An electrician must be able to reach the mains terminal block in the base of a popcorn machine without turning the machine over. This part closes an opening in the rear skirt and carries the block, so that both draw out together on slack wires. The opening is 130 mm wide and 42 high. From the middle of its lower edge, on the skirt's outer face, two M4 nuts sit behind the skirt at 75 mm to each side and 22 mm up. Outside, 180 mm of width and 52 mm of height are free; inside, 100 mm of depth. The block measures 62 × 19 × 15.5 mm, is held at two points 52 mm apart, and takes wires along both long sides. The base is dry but greasy, and 1,200 are needed a year.

Cover and carrier can be one folded piece: an upright face outside the skirt and a shelf that reaches in through the opening. I use 1 mm 304 stainless, laser cut and bent once.

The shelf is 126 mm wide, so it passes the opening with 2 mm a side, and its underside runs 1 mm above the lower edge. It is 90 mm deep. The block sits on two clinched M4 studs 66 mm behind the face. That leaves about 56 mm for wires between block and face, and 15 mm of shelf on the far side.

The face is 168 mm wide. It laps the skirt by 19 mm at each side, where the two screws go, and by 6.5 mm above the opening. With the screws out, the whole piece pulls straight back, and the wires can be connected outside the machine.

CAD program (FreeCAD, mm):

```python
"""Service panel. Draws out of the rear skirt with the terminal block on its shelf.

The origin is on the skirt's outer face, in the middle of the shelf's underside: 1 mm above the opening's lower edge. +Y points out of the machine.
"""

import math

import FreeCAD as App
import Part
from FreeCAD import Vector

T_SKIN = 0.8
T_FRAME = 1
CLEAR4 = 4.5
D = 550
SERVICE_X, SERVICE_Z, SERVICE_OPENING, SERVICE_PITCH, SHELF_L = -230, 29, (130, 42), 150, 90  # in the rear skirt
SERVICE_SCREW_Z = SERVICE_Z + SERVICE_OPENING[1] / 2
BASE_BLOCK = (SERVICE_X, 210)
BLOCK_PITCH = 52
SIDES = (-1, 1)

t, (w, h) = T_FRAME, SERVICE_OPENING


def point(y, z):
    return Vector(-(w - 4) / 2, y, z)


def bend(r):
    """Point halfway round the bend between shelf and front."""
    return point(-t + r * math.sqrt(0.5), 2 * t - r * math.sqrt(0.5))


profile = Part.Wire(
    [
        Part.LineSegment(point(-SHELF_L, 0), point(-t, 0)).toShape(),
        Part.Arc(point(-t, 0), bend(2 * t), point(t, 2 * t)).toShape(),
        Part.LineSegment(point(t, 2 * t), point(t, h)).toShape(),
        Part.LineSegment(point(t, h), point(0, h)).toShape(),
        Part.LineSegment(point(0, h), point(0, 2 * t)).toShape(),
        Part.Arc(point(0, 2 * t), bend(t), point(-t, t)).toShape(),
        Part.LineSegment(point(-t, t), point(-SHELF_L, t)).toShape(),
        Part.LineSegment(point(-SHELF_L, t), point(-SHELF_L, 0)).toShape(),
    ]
)
shelf = Part.Face(profile).extrude(Vector(w - 4, 0, 0))

front = Part.makeBox(SERVICE_PITCH + 18, t, h + 2, Vector(-(SERVICE_PITCH + 18) / 2, 0, 3.5 * t))
corners = [e for e in front.Edges if abs(e.tangentAt(e.FirstParameter).y) > 0.99]
front = front.makeFillet(3, corners)

screw_holes = [
    Part.makeCylinder(
        CLEAR4 / 2, 3 * t, Vector(s * SERVICE_PITCH / 2, -t, SERVICE_SCREW_Z - SERVICE_Z), Vector(0, 1, 0)
    )
    for s in SIDES
]
stud_holes = [
    Part.makeCylinder(4 / 2, 3 * t, Vector(s * BLOCK_PITCH / 2, BASE_BLOCK[1] - D / 2 - T_SKIN, -t))
    for s in SIDES
]  # clinch studs

panel = shelf.fuse(front).removeSplitter().cut(screw_holes + stud_holes)

result = panel
Part.show(result)
```
